This disc is the fixed end of a winch's holding brake, and it turns with the brake shaft. One per winch, 4,000 a year.

Datum is the shaft's axis and the disc's working face. That face carries a friction lining, 32 to 46 mm across. The shaft's seat is 16.04 mm in diameter and 10 mm long, from the working face to a ball bearing. The bearing's inner ring is 28.6 mm outside; its outer ring starts at 29.2 mm and turns at a different speed.

The brake presses on the working face with up to 1.8 kN and passes up to 6 N m to the shaft. A 1.2 mm spring leg, parallel to the axis at x = 8.5, y = 5.5 mm, reaches 4.4 mm in from the working face. All this sits in a 47.25 mm bore and may reach 190 °C.

The disc has to back the lining fully without touching the bearing's outer ring. I make it 46 mm across, the lining's size, which leaves 0.6 mm all round in the bore. The rim has its 0.5 mm chamfer on the bearing's side only. On the working face's edge it would cut that face to 45 mm, and the lining's outer 0.5 mm would overhang all round. That edge is only deburred, so the face is the full 46 mm.

It is 8 mm thick. A boss 26 mm across and 2 mm high fills the rest of the 10 mm seat. The boss meets only the bearing's inner ring, and the disc stays 2 mm off the outer one.

The bore is 16 mm, so the 16.04 mm shaft is a press fit over the whole length, and a knurl on the seat secures the 6 N m. Chamfers of 0.5 mm start the press.

A 1.5 mm hole takes the spring's leg. It runs right through, which is easier to drill and clean than a blind one, and leaves 1.4 mm of steel to the bore.

C45 bar, turned and drilled, is strong enough without hardening because the lining does the rubbing.

The part in CadQuery (millimetres):

```python
"""Brake disc."""

import cadquery as cq

SEAT_SHAFT_D = 16
HEAD_D = 26
DISC_D = 46
DISC_T = 8
DISC_BOSS = 2
COIL_R = 8.5
LEG_BEND = 5.5
LEG_HOLE = 1.5
EDGE = 0.5

disc = (
    cq.Workplane("XY")
    .circle(DISC_D / 2)
    .extrude(DISC_T)
    .edges(">Z")  # the working face, z = 0, keeps its full width to back the lining
    .chamfer(EDGE)
    .faces(">Z")
    .workplane()
    .circle(HEAD_D / 2)
    .extrude(DISC_BOSS)
    .faces(">Z")
    .workplane()
    .hole(SEAT_SHAFT_D)
    .edges(cq.selectors.RadiusNthSelector(0))
    .chamfer(EDGE)
    .faces(">Z")
    .workplane(origin=(0, 0, 0))
    .moveTo(COIL_R, LEG_BEND)
    .hole(LEG_HOLE)
)

result = disc
```
